- Seals one side of a greased ball bearing: water and dust stay out, surplus grease must escape.
- Measured outward from the outer ring's shoulder:
  - Groove for the seal: 97.8 mm diameter, 0 to 2 mm. The way in is a 97 mm recess with a tapered mouth.
  - Steel case to be covered: a 0.5 mm cup, bore 73 mm, outside 93 mm, rim turned up to 1.8 mm. The mould centres it by its bore and must hold it down.
  - Rotating disc: its rim passes at 3.4 mm.
- Inner ring: ground, 68.7 mm diameter, up to 1,500 rpm.
- Lithium grease, -15 to 80 °C.
- The seal is pressed in by hand tool and stays without glue. 40,000 a year.

NBR stands up to grease and this temperature range, and at 68.7 mm and 1,500 rpm the lip rubs at only 5.4 m/s. It is moulded straight onto the steel case.

The bead is 98.6 mm across. In its groove it is squeezed 0.4 mm of the 2.8 mm in front of the steel, or 14%. On the way through the recess it takes 0.8 mm, or 29%, and then springs out behind the edge.

The lip's free bore is 68.1 mm, so it is stretched 0.3 mm a side and touches along an edge 0.4 mm wide. It leans outward: grease pressure from inside lifts it, while water from outside pushes it down.

The rubber ends 2.6 mm from the shoulder, 0.8 mm short of the disc. The case's bore stays bare for the mould's pilot, and eight 2 mm holes are left by the pins that hold the case down.

The model, in FreeCAD:

```python
"""Seal lip. Rubber over the case: a bead that snaps into the outer ring's groove, and a lip that leans outward to let old grease pass. The case's bore stays bare, for the mould's pilot."""

import FreeCAD as App
import Part
from FreeCAD import Vector

land = 68.7
seal_recess = 97
seal_groove = 97.8
seal_groove_width = 2
case_sheet, case_bore, case_outside, case_height, case_bend = 0.5, 73, 93, 1.8, 1
rubber, rim_play, bead_squeeze, bead_crest = 0.8, 0.2, 0.4, (1.1, 1.6)
pip, pip_circle, pip_count = 2, 84, 8  # left by the mould's pins that hold the case down
lip_stretch, lip_reach, lip_edge, lip_tip = 0.3, 1.8, 0.4, 0.6
lip_radius, bead_radius = land / 2 - lip_stretch, seal_groove / 2 + bead_squeeze

origin, z_axis = Vector(0, 0, 0), Vector(0, 0, 1)


def spun(corners, radius, thickness):
    """Sheet of one thickness about z, with one square bend: its outer face runs through the corners (r, z), and the metal lies inside the bend."""
    start, corner, end = [Vector(r, 0, z) for r, z in corners]
    u, v = (start - corner).normalize(), (end - corner).normalize()
    centre = corner + (u + v) * radius
    outward = (u + v).normalize() * -1
    outer = [start, corner + u * radius, corner + v * radius, end]
    inner = [start + v * thickness, outer[1] + v * thickness, outer[2] + u * thickness, end + u * thickness]
    profile = Part.Wire([
        Part.makeLine(outer[0], outer[1]),
        Part.Arc(outer[1], centre + outward * radius, outer[2]).toShape(),
        Part.makeLine(outer[2], outer[3]),
        Part.makeLine(outer[3], inner[3]),
        Part.makeLine(inner[3], inner[2]),
        Part.Arc(inner[2], centre + outward * (radius - thickness), inner[1]).toShape(),
        Part.makeLine(inner[1], inner[0]),
        Part.makeLine(inner[0], outer[0]),
    ])
    return Part.Face(profile).revolve(origin, z_axis, 360)


case_corners = [(case_bore / 2, 0), (case_outside / 2, 0), (case_outside / 2, case_height)]


def make_seal_case():
    """A shallow cup that stiffens the seal; z = 0 lies on the outer ring's shoulder."""
    return spun(case_corners, case_bend + case_sheet, case_sheet)


skin, rim, root, outside = case_sheet + rubber, case_height + rubber, case_bore / 2, seal_recess / 2 - rim_play
points = [Vector(r, 0, z) for r, z in [
    (root, case_sheet), (root, 0), (outside, 0), *[(bead_radius, z) for z in bead_crest],
    (outside, seal_groove_width), (outside, rim), (case_outside / 2 - skin, rim),
    (case_outside / 2 - rim, skin), (root, skin), (lip_radius + lip_tip, lip_reach + lip_tip),
    (lip_radius, lip_reach), (lip_radius, lip_reach - lip_edge)]]
lip = Part.Face(Part.makePolygon(points + points[:1])).revolve(origin, z_axis, 360)
lip = lip.cut(make_seal_case())

pin = Part.makeCylinder(pip / 2, rim, Vector(pip_circle / 2, 0, 0))
for i in range(pip_count):
    lip = lip.cut(pin.rotated(origin, z_axis, i * 360 / pip_count))

result = lip
Part.show(result)
```
